Fresh plastic at a printer's nozzle needs cooling air. Carry the fan that blows it. Origin on the nozzle's axis at the underside of the head plate; y points outward on this side, mm.
- Fan: 40 square, 10 thick, screw holes on a 32 square, 14 g.
- The nozzle's tip is 56 below the plate. Keep everything at least 10 above the tip.
- Two M3 screws come down through the plate at x = ±7, y = 21.
- Ball links move beyond x = ±17, down to 4 below the plate.
- A cooling sink, radius 11, hangs to 31 below. The heater under it, from 37 to 53 below, runs at 260 °C and reaches radius 18.
- The head starts and stops hard, so mass counts.
- 20 needed yearly.

A fan tilted 45° can blow down close beside the tip without a duct. I set its middle 44 mm out and 25 below the plate. The tip then lies about 9 mm off the fan's axis, within the fan's width, but the heater shades it. In line with the tip the heater reaches 7.5 mm out on this side and hangs to 3 mm above the tip, so straight air strikes the print 4.5 mm out there. The heater's side lies 6.5 mm from the nozzle's axis and 30° askew to the fan, so a little to one side the air comes nearest, 6.5 − 3 × cos 30° = 3.9 mm from the tip. Only air that spreads under the heater cools the plastic right at it. The fan's lowest edge stays 13 mm above the tip.

The bracket is a short wedge, 40 mm wide like the fan. It holds only the fan's two upper holes, which is enough for 14 g, and covers the top 6.5 mm of the fan's 38 mm mouth, about a ninth of its area. Near the plate it narrows to 26 mm for the first 5 mm down, so the ball links swing past.

Its inner face stands at y = 17, clear of the sink, and it ends well above the heater. Two holes 4 mm wide and 7 deep take melted-in M3 inserts.

I print it in ASA, which stands the warmth, on the face that meets the plate, with support under the slope and the two shoulders.

The model, in CadQuery:

```python
"""Fan bracket. Origin on the nozzle's axis in the middle of the head plate, 4 above its underside."""

import math
import cadquery as cq

INSERT = 4
PILOT = 2.3
EFFECTOR_T = 8
HEAD_TOP = EFFECTOR_T / 2
DUCT_SCREWS = [(-7, 21), (7, 21)]
FAN_AT, FAN_TILT, PART_FAN, PART_FAN_HOLES = (44, -29), 45, 40, 32


def on_fan(along, out):
    """A point beside the slanted fan, from its middle: down along it, and out along its axis."""
    a = math.radians(FAN_TILT)
    return (FAN_AT[0] + along * math.cos(a) + out * math.sin(a), FAN_AT[1] - along * math.sin(a) + out * math.cos(a))


FAN_WAY = (0, math.sin(math.radians(FAN_TILT)), math.cos(math.radians(FAN_TILT)))

side = [(17, -HEAD_TOP), (25, -HEAD_TOP), on_fan(-20.3, -5), on_fan(-12.5, -5), on_fan(-12.5, -13), (17, -21)]
bracket = cq.Workplane("YZ").polyline(side).close().extrude(PART_FAN / 2, both=True)

# room for the ball links
links = (
    cq.Workplane("XY", origin=(0, 20, -HEAD_TOP - 5))
    .pushPoints([(s * (13 + PART_FAN) / 2, 0) for s in (-1, 1)])
    .rect(PART_FAN - 13, 40)
    .extrude(HEAD_TOP + 5)
)

fan_face = cq.Plane(origin=(0, *on_fan(-PART_FAN_HOLES / 2, -5)), xDir=(1, 0, 0), normal=FAN_WAY)
fan_holes = (
    cq.Workplane(fan_face)
    .pushPoints([(s * PART_FAN_HOLES / 2, 0) for s in (-1, 1)])
    .circle(PILOT / 2)
    .extrude(-7)
)

duct_holes = (
    cq.Workplane("XY", origin=(0, 0, -HEAD_TOP))
    .pushPoints(DUCT_SCREWS)
    .circle(INSERT / 2)
    .extrude(-7)
)

result = bracket.cut(links).cut(fan_holes).cut(duct_holes)
```
